This part carries the torch slides of a welding carriage; 200 a year. Heights are from the floor, and sideways sizes from the part's own centre line.

It stands against the chassis end face, which reaches up to 66 mm and has M5 threads 18 mm to each side, at heights 46.5 and 61. A guide arm slides beneath, with its top at 40 mm. The slide body's flat back is 56 mm wide and begins at 171 mm. Its M5 threads are 15 mm to each side, at 177 and 198, and it lies on the same side of your part as the chassis.

About 4.6 kg hangs from the slide, some 140 mm to one side. The hose pulls the torch with 50 N square to your flat face, 190 mm from the centre line. The wire's end, 275 mm out, shouldn't move more than 1 mm from that.

The weight hardly matters to an upright plate standing edgewise to it. The hose does, because it twists the plate with 50 N × 190 mm = 9.5 N m.

In 6061, 56 mm wide and 10 mm thick, the free length of 116 mm between the screw groups twists by about 0.0026 rad, which is 0.7 mm at the wire. At 6 mm thick it would be about 3 mm, so 10 mm stays.

The plate is milled flat, because slide and chassis share one face and any error there tilts the torch. It runs from 40.5 mm, just clear of the guide arm, to 210 mm, past the upper slide screws. All eight M5 heads are sunk 5.5 mm from the outside, so the slide comes off while the column stays in place. A shallow groove, 9 mm high and 1 mm deep, crosses the inner face.

The part in build123d (millimetres):

```python
"""Column, drawn lying flat: x is sideways from its centre line, y is the height from the floor, and z points outward from the inner face at z = 0."""

from build123d import *

UP = (0, 0, 1)
DOWN = (0, 0, -1)
SIDES = (-1, 1)
BASE = (Align.CENTER, Align.CENTER, Align.MIN)
CLEAR = {3: 3.4, 4: 4.5, 5: 5.5, 6: 6.6, 8: 9}
CBORE = {3: 6, 4: 8, 5: 9.5, 6: 11}
PLATE_T, PLATE_Z0, FOOT_SCREWS_Z = 10, 40.5, (46.5, 61)
COLUMN_TOP = 210
COLUMN_SCREW = 18
SLIDE_W = 56
BACK_SCREWS = [(s * 15, z) for s in SIDES for z in (-13, -34)]
LIFT_Z = 211


def frame(origin, z=UP, x=None):
    """A place with its z, and if need be its x, along the given ways."""
    return Plane(origin, x_dir=x, z_dir=z).location


def outline(*corners, on=Plane.XY):
    """A sketch through corners (a, b); a third number is a radius there, or a chamfer if it is negative."""
    if sum(p[0] * q[1] - p[1] * q[0] for p, q in zip(corners, corners[1:] + corners[:1])) < 0:
        corners = corners[::-1]
    with BuildSketch(on) as sketch:
        Polygon(*[c[:2] for c in corners], align=None)
        for a, b, size in (c for c in corners if len(c) == 3):
            corner = sketch.vertices().sort_by_distance((a, b, 0))[0]
            fillet(corner, size) if size > 0 else chamfer(corner, -size)
    return sketch.sketch


def oblong(a0, a1, b0, b1, r=0, on=Plane.XY):
    return outline(*[(a, b, r) if r else (a, b) for a, b in ((a0, b0), (a1, b0), (a1, b1), (a0, b1))], on=on)


def rod(points, way, d, length, mode=Mode.ADD):
    with Locations(*[frame(p, way) for p in points]):
        Cylinder(d / 2, length, align=BASE, mode=mode)


def cone(points, way, d0, d1, length):
    with Locations(*[frame(p, way) for p in points]):
        Cone(d0 / 2, d1 / 2, length, align=BASE, mode=Mode.SUBTRACT)


def deeper(points, way, depth):
    return [Vector(p) + Vector(way) * depth for p in points]


def drilled(points, way, d, depth, blind=False):
    rod(points, way, d, depth, Mode.SUBTRACT)
    if blind:
        cone(deeper(points, way, depth), way, d, 0, 0.3 * d)


def sunk(points, way, d, depth):
    """A flat-bottomed recess for a head or a flange."""
    rod(points, way, d, depth, Mode.SUBTRACT)


def counterbored(points, way, screw, depth, head):
    drilled(points, way, CLEAR[screw], depth)
    sunk(points, way, CBORE[screw], head)


half = SLIDE_W / 2
with BuildPart() as part:
    extrude(oblong(-half, half, PLATE_Z0, COLUMN_TOP, 1), PLATE_T)
    extrude(oblong(-half, half, 130, 139), 1, mode=Mode.SUBTRACT)
    places = [(s * COLUMN_SCREW, z) for s in SIDES for z in FOOT_SCREWS_Z] + [(x, LIFT_Z + z) for x, z in BACK_SCREWS]
    counterbored([(x, z, PLATE_T) for x, z in places], DOWN, 5, PLATE_T, 5.5)

result = part.part
```
